One wheel of a small floor robot is driven through a slip clutch, so that it can be dragged backward when the robot is blocked. This part turns with the axle, and the wheel rubs on it. All lengths are from the wheel's mid-plane toward the robot's centre.
- Axle: 3.95 mm across, with a shoulder at 7 mm; from there outward it is 2.8 mm and knurled.
- A washer on the axle stops the part at 13.75 mm.
- Wheel: acetal, running on the axle. Its flat inner face is at 9.8 mm, round a pocket 7.4 mm across with its floor at 2 mm.
- A spring pushes the wheel toward the part with 19 N. The spring's washer adds friction at a mean radius of 2.6 mm.
- Slip torque: at least 21 mN m wet, not much over 30 dry.
- Hair and water get in; no grease is allowed.
- 100,000 pieces a year.

Friction radius settles this part. With nylon on acetal I count on 0.15 wet and 0.21 dry. A flange 12.6 mm across meets the wheel's face outside the pocket, at a mean radius of 5 mm. With the spring's washer that gives 19 x (5 + 2.6) x 0.15 = 22 mN m wet and about 30 dry. The wet value is only just enough, so it has to be measured.

The torque must come from the axle. A spigot therefore reaches into the wheel's pocket and ends at 2.8 mm, 0.8 mm short of the floor, so that the wheel always seats on the flange. Inside it the bore is 2.72 mm and grips the knurl over 4.2 mm. The rest of the bore is 4 mm, slides over the journal and stops on the shoulder. A slim hub runs on to the washer.

It is moulded in PA6 and parted at the friction face. The gate goes on the spigot's end, where nothing rubs.

The part in build123d (millimetres):

```python
"""Clutch flange. Fast on the axle, as the slip wheel's inner hub; the spring presses the wheel on its face. Its end lies on the axle's washer, without play."""

import math
from build123d import *

DRAFT = 0.6
BAY_X = 22
TRACK = 74
HUB_RING = 12
HUB_BOSS = 6.5
HUB_FACE = 9.8
PRESS = 0.08
AXLE_D = 4
AXLE_STEP = 30
END_D = 2.8
AXLE_FLOAT = 0.3
WASHER_T = 0.5
CLUTCH_FLOOR = 2
AXLE_BUSH = (AXLE_D, 5.5, 4, 9.5, 0.75)
WASHER_X = BAY_X + AXLE_BUSH[4]
HUB_END = TRACK / 2 - WASHER_X - WASHER_T - AXLE_FLOAT


def lean(height, draft=DRAFT):
    return abs(height) * math.tan(math.radians(draft))


def post(at, d, z0, z1, mode=Mode.ADD, draft=DRAFT):
    """A round boss or cored hole from z0 to z1, where it is d across."""
    with Locations(Plane((*at, z0), z_dir=(0, 0, z1 - z0))):
        if draft:
            return Cone(d / 2 + lean(z1 - z0, draft), d / 2, abs(z1 - z0), align=(Align.CENTER, Align.CENTER, Align.MIN), mode=mode)
        return Cylinder(d / 2, abs(z1 - z0), align=(Align.CENTER, Align.CENTER, Align.MIN), mode=mode)


def bore(at, d, z0, z1, lead=0.0):
    """A straight hole from its mouth at z0, with a lead-in."""
    post(at, d, z0, z1, Mode.SUBTRACT, 0)
    if lead:
        post(at, d, z0, z0 + math.copysign(lead, z1 - z0), Mode.SUBTRACT, 45)


def turned(profile, mode=Mode.ADD, start=0, arc=360):
    """Revolves (radius, z) corners about Z."""
    with BuildSketch(Plane.XZ.rotated((0, 0, start)), mode=Mode.PRIVATE) as section:
        with BuildLine():
            Polyline(*profile, close=True)
        make_face()
    return revolve(section.sketch, Axis.Z, arc, mode=mode)


def hub_steps(end):
    return [(HUB_RING / 2 + 0.3, HUB_FACE), (HUB_RING / 2 - 0.3, HUB_FACE + 1.2), (HUB_BOSS / 2 + 0.2, HUB_FACE + 1.2), (HUB_BOSS / 2, end - 0.4), (HUB_BOSS / 2 - 0.4, end), (0, end)]


def axle_seat(mouth, end):
    """Passes over the journal, stops on the axle's shoulder, and grips the knurl beyond it."""
    shoulder = TRACK / 2 - AXLE_STEP
    bore((0, 0), AXLE_D, mouth, shoulder, 0.3)
    bore((0, 0), END_D - PRESS, shoulder, end, 0.15)


end = CLUTCH_FLOOR + 0.8
with BuildPart() as flange:
    turned([(0, end), (HUB_BOSS / 2 - 0.1, end), (HUB_BOSS / 2 + 0.05, HUB_FACE), *hub_steps(HUB_END + AXLE_FLOAT)])
    axle_seat(HUB_END + AXLE_FLOAT, end)

result = flange.part
```
